Seal wanted between the robot's wrist and its rear lid. Both faces are milled flat and 72 mm outside. The wrist's bore is 57 mm and the lid's recess 55 mm, all on one centre. Four M3 screws on a 63.5 mm circle, at 45°, pull the lid down, with 3.4 mm clearance holes.

It must keep out dust and splashes to IP54 and stand traces of gear grease. The lid comes off for service, so the seal will be handled and refitted. The screws are small and the lid is stiff, so it should seal with little force. We'll need 500 each year.

Milled faces and four screws on a stiff lid need only a thin, soft seal. I use 1 mm nitrile, which stands grease, and plan for it to be squeezed to 0.8 mm.

It is a flat ring of 72 × 57 mm, cut with a steel-rule die, which is cheap to make for 500 a year.

The screw holes are the weak places. Between a 3.4 mm hole and the 57 mm bore only 1.55 mm of rubber would remain, and that tears when the seal is peeled off. So the ring has a rounded lobe inward at each hole, which leaves 4 mm of rubber there. The lobes overhang the bore slightly. The outside stays round, flush with the wrist.

The model, in build123d:

```python
"""Wrist gasket."""

import math
from build123d import *

GASKET_T = 1
GASKET_W = 4
CLEAR = {2.5: 2.9, 3: 3.4, 4: 4.5, 5: 5.5, 6: 6.6, 12: 13.5}
PZ = (0, 0, 1)


def polar(r, angle, at=(0, 0)):
    return at[0] + r * math.cos(math.radians(angle)), at[1] + r * math.sin(math.radians(angle))


def circle_of(d, count, start=0, at=(0, 0)):
    return [polar(d / 2, start + 360 * k / count, at) for k in range(count)]


WRIST_D = 72
WRIST_BORE = 57
WRIST_CAP_SCREWS = circle_of(63.5, 4, 45)
outer = Wire.make_circle(WRIST_D / 2)
inner = Wire.make_circle(WRIST_BORE / 2)
screws = WRIST_CAP_SCREWS
m = 3

with BuildPart() as seal:
    with BuildSketch():
        add(Face(outer))
        add(Face(inner), mode=Mode.SUBTRACT)
        with Locations(*screws):
            Circle(CLEAR[m] / 2 + GASKET_W)
            Circle(CLEAR[m] / 2, mode=Mode.SUBTRACT)
        add(Face(outer), mode=Mode.INTERSECT)
    extrude(amount=GASKET_T, dir=PZ)

result = seal.part
```
